Inside an electric actuator a 20 mm ball screw slides and hardly turns. Its free tail must be guided, or the nut will take bending.

Datum: the shoulder at the screw's tail, x toward the tail.
- Beyond the shoulder the screw has a spigot 13.96 mm in diameter and 13.8 mm long, tapped M6 in its end.
- The tail runs in a plain aluminium bore of 22 mm. A 3 mm vent in its side, centred 3 mm short of the floor, lets the air in and out.
- With the screw fully drawn in, the bore's floor is at x = 24. With it fully out, the bore's mouth is at x = -1.

Motion: 120 mm of travel, up to 290 mm/s, back and forth all day. Side load: about 120 N. No oil supply. Build quantity: two per machine, 500 a year.

A dry slide in aluminium at this speed suits acetal, which runs without oil and does not score the bore. The shape is round, so it is turned from rod.

The outside is 21.9 mm, which leaves 0.1 mm of play. A length of 20 mm stays 4 mm short of the bore's floor at full travel. The pressure is only 120 / (21.9 × 18) = 0.3 MPa. Both ends have a 1 mm chamfer, so that the slider does not dig in.

A 14 mm socket, 14 mm deep, fits over the spigot. It is 0.2 mm deeper than the spigot is long, so the M6 screw pulls the slider firmly against the shoulder. The screw head is countersunk into the 6 mm floor and takes up no travel.

The part in build123d (millimetres):

```python
"""Screw slider. Caps the screw's tail and guides it in the housing, so that the ball nut takes no bending.

The screw's shoulder lies at z = 0, and z runs toward the tail, as x does in the brief.
"""

from build123d import *

HOUSING_BORE = 22
SLIDER_L = 20
SLIDER_PLAY = 0.1
SLIDER_SPIGOT = (14, 14)
DOWN = (Align.CENTER, Align.CENTER, Align.MAX)
CLEAR = {3: 3.4, 4: 4.5, 5: 5.5, 6: 6.6, 8: 9, 10: 11, 12: 13.5}
SINK = 2.24  # ISO 10642 head, in screw diameters


def at(origin, z=(0, 0, 1), x=None):
    """A place whose z axis points along z."""
    return Location(Plane(origin, x_dir=x, z_dir=z))


def bore(d, depth):
    """A hole down from each current location."""
    Cylinder(d / 2, depth, align=DOWN, mode=Mode.SUBTRACT)


def sunk(size, depth):
    """A clearance hole with the countersink of an ISO 10642 screw."""
    bore(CLEAR[size], depth)
    Cone(size / 2, SINK * size / 2, (SINK - 1) * size / 2, align=DOWN, mode=Mode.SUBTRACT)


def half_section(*points):
    """The section of a round piece, from (radius, z) corners."""
    with BuildSketch(Plane.XZ) as section:
        with BuildLine():
            Polyline(*points, close=True)
        make_face()
    return section.sketch


def slider_profile():
    r = (HOUSING_BORE - SLIDER_PLAY) / 2
    return [(r - 1, 0), (r, 1), (r, SLIDER_L - 1), (r - 1, SLIDER_L)]


with BuildPart() as slider:
    revolve(half_section((0, 0), *slider_profile(), (0, SLIDER_L)), Axis.Z)
    with Locations(at((0, 0, 0), (0, 0, -1))):
        bore(*SLIDER_SPIGOT)
    with Locations((0, 0, SLIDER_L)):
        sunk(6, SLIDER_L)

result = slider.part
```
